This shaft carries a track sprocket outside the robot's hull and takes its torque from a reducer inside. Measure z outward from the hull's outer face.

- Reducer: hollow output, ISO 14 spline 8 × 42 × 48, mouth at z = -12, bottom at -97. The first 10 mm are a plain bore of 48.
- Two tapered roller bearings 55 × 90 × 23, at z = 5 to 28 and 112 to 135, set by an M50 × 1.5 nut, 12.6 thick, on the inboard side.
- Lip seal 65 × 90 × 10, from z = 137.
- Sprocket hub, z = 158 to 239, ISO 14 spline 8 × 52 × 60, with a plain bore of 60 in the first 10 mm. An M16 bolt with a washer against the hub's outer end keeps it on.

Peak torque is 1,800 N m. The track then pulls with 9.2 kN at z = 190. Mud and water reach the outer end. We need 40 a year.

The diameters step up from the reducer to the seal, so nut and bearings slide on from the inboard end: 47.9, 50, 55, then 65. The shoulder at z = 135 stops the outer bearing, and the one at 158 stops the hub. The shaft ends at 238, 1 mm inside the hub, so that the M16 bolt clamps the hub and not the shaft's own end.

The step from 47.9 to 50 lies at z = -10, 2 mm outside the reducer's mouth. Level with the mouth, at -12, only the chamfers would keep the two apart. The bearings already fix the shaft lengthwise, so ordinary tolerances could then press this step against the reducer's output and load its bearings. At -10 the thread still reaches 2.4 mm past the nut, which ends at -7.6.

I turn it from 42CrMo4 against a centre. An end mill then cuts each spline flank, which needs no special cutter at 40 a year and leaves flat roots. The smaller spline has a core of 38.6 mm, so peak torque gives 16 × 1.8 × 10⁶ / (π × 38.6³) = 159 MPa in shear. That calls for alloy steel. A plain land beside each spline centres the shaft in the first 5 mm of its mating bore.

The model, in FreeCAD:

```python
"""Sprocket shaft."""

import FreeCAD as App
import Part
from FreeCAD import Vector
from math import cos, pi

SIDES = (-1, 1)
DRIVE_BEARINGS = (5, 112)
HUB_AT = 158
HUB_BORE_L = 80
REDUCER_SPLINE, HUB_SPLINE = (42, 48, 8), (52, 60, 10)  # ISO 14, eight splines: minor and major diameter, and width; 80 and 50 MPa on the flanks at peak torque
SPLINES, SPLINE_CUTTER, SPLINE_PLAY, SPLINE_PILOT = 8, 7.938, 0.08, 10
AXIS = Vector(0, 0, 1)


def section(points):
    """Half the section of a round piece, from corners (diameter, z), or (diameter, z, chamfer)."""
    flat, corners = [Vector(p[0] / 2, 0, p[1]) for p in points], []
    for k, p in enumerate(points):
        if len(p) > 2:
            for j in (k - 1, (k + 1) % len(flat)):
                way = flat[j] - flat[k]
                corners.append(flat[k] + way * (p[2] / way.Length))
        else:
            corners.append(flat[k])
    return Part.Face(Part.makePolygon(corners + [corners[0]]))


def slot(x, y, start, end):
    """The cut of an end mill that runs along z, from its floor at x outward."""
    r = SPLINE_CUTTER / 2
    low, high = start + r, end - r
    edges = [
        Part.LineSegment(Vector(x, y + r, low), Vector(x, y + r, high)).toShape(),
        Part.Arc(Vector(x, y + r, high), Vector(x, y, end), Vector(x, y - r, high)).toShape(),
        Part.LineSegment(Vector(x, y - r, high), Vector(x, y - r, low)).toShape(),
        Part.Arc(Vector(x, y - r, low), Vector(x, y, start), Vector(x, y + r, low)).toShape(),
    ]
    return Part.Face(Part.Wire(edges)).extrude(Vector(10, 0, 0))


REDUCER_MOUTH = -12
SHAFT_END, SHAFT_START, SHAFT_NECK = HUB_AT + HUB_BORE_L, -95, REDUCER_MOUTH + 2  # the step at the neck stays clear of the reducer's output
SHAFT_SPLINES = ((REDUCER_SPLINE, SHAFT_START - 5, REDUCER_MOUTH - SPLINE_PILOT / 2), (HUB_SPLINE, HUB_AT + SPLINE_PILOT / 2, SHAFT_END + 5))


def spline_root(spline):
    """From the axis to the flat root on each side of a tooth."""
    return round(spline[0] / 2 * cos(pi / SPLINES) - 0.15, 1)


def sprocket_shaft_blank():
    (inner, outer), small, large = DRIVE_BEARINGS, REDUCER_SPLINE[1] - SPLINE_PLAY, HUB_SPLINE[1] - SPLINE_PLAY
    profile = section([(0, SHAFT_START), (small, SHAFT_START, 1), (small, SHAFT_NECK), (50, SHAFT_NECK, 0.8), (50, inner - 2), (47.5, inner - 2), (47.5, inner + 1), (55, inner + 1, 0.5), (55, outer + 23),
                       (65, outer + 23, 0.5), (65, HUB_AT, 0.5), (large, HUB_AT), (large, SHAFT_END, 1), (0, SHAFT_END)])
    return profile.revolve(Vector(0, 0, 0), AXIS, 360)


def make_sprocket_shaft():
    shaft = sprocket_shaft_blank()
    for spline, start, end in SHAFT_SPLINES:  # an end mill cuts each flank, and leaves the roots flat
        flanks = [slot(spline_root(spline), s * (spline[2] - SPLINE_PLAY + SPLINE_CUTTER) / 2, start, end) for s in SIDES]
        shaft = shaft.cut([flank.rotated(Vector(0, 0, 0), AXIS, k * 360 / SPLINES) for k in range(SPLINES) for flank in flanks])
    shaft = shaft.cut(Part.makeCylinder(16 / 2, 36, Vector(0, 0, SHAFT_END - 36)))
    return shaft.removeSplitter()


result = make_sprocket_shaft()
Part.show(result)
```
